The ankle of a prosthetic leg needs its spring: one piece that softens the step, lets the foot twist and brings both back. Yearly quantity: 2000.

Heights are from the foot's mounting face. The foot's spindle has a flange 40 mm in diameter with its top at 6 mm; the 40 mm boss it stands on goes down to -5, where the wider foot begins. The pylon comes from above. It is a 34 mm tube that ends at 13.5 mm, with a 42 mm shoulder facing down at 29 mm. The spring works between flange and shoulder and can be bonded to both.

Aim for 500 N/mm and 1 N m per degree. Travel is 5 mm and 8° either way, thousands of times a day. A hard step is 1476 N. At rest it should already push with 150 N, so nothing rattles. It must keep rain and grit off the sliding parts inside, and work down to -15 °C.

One ring of rubber can be compression spring, torsion spring and seal at once, if it is closed and bonded at both ends. Natural rubber suits the many cycles and the cold; I start at about 90 Shore A. The stiffness is an estimate to be tried on samples.

Between flange and shoulder there are 23 mm. The ring is made 23.3 mm there, and the extra 0.3 mm at 500 N/mm gives the 150 N at rest. A hard step straight down adds 2.7 mm. Full travel is about 23% of its height.

The inside follows the tube with 0.1 to 0.5 mm of room, so it can slide. Outside, the ring swells from 43 mm at the top to 51.5 mm low down, which puts most rubber near the flange. A skirt runs on over the flange and boss to -4.5 mm and covers their joint.

It is pressed in a two-part mould that parts at the widest line, so neither half has an undercut outside.

The model, in CadQuery:

```python
"""Ankle cushion."""

import cadquery as cq

DOME_D = 40
PYLON_D = 34
ANKLE_FLANGE = 6
BULB_D = 51.5
BULB_BELT = 9
BULB_RIM = 48
BULB_CROWN = 53
BULB_TOP = 29
BULB_END = -4.5
SHOULDER_D = 42
BULB_FREE = BULB_TOP + 0.3  # squeezed by 0.3 mm to fit, it pushes with 150 N at rest
BULB_INSIDE = [(DOME_D / 2 + 0.4, BULB_END), (DOME_D / 2 + 0.1, ANKLE_FLANGE), (PYLON_D / 2 + 0.5, ANKLE_FLANGE), (PYLON_D / 2 + 0.1, BULB_FREE)]

result = (
    cq.Workplane("XZ")
    .moveTo(SHOULDER_D / 2 + 0.5, BULB_FREE)
    .radiusArc((BULB_D / 2, BULB_BELT), BULB_CROWN)
    .radiusArc((BULB_RIM / 2, BULB_END), BULB_CROWN)
    .polyline(BULB_INSIDE, includeCurrent=True)
    .close()
    .revolve(360, (0, 0, 0), (0, 1, 0))
)
```
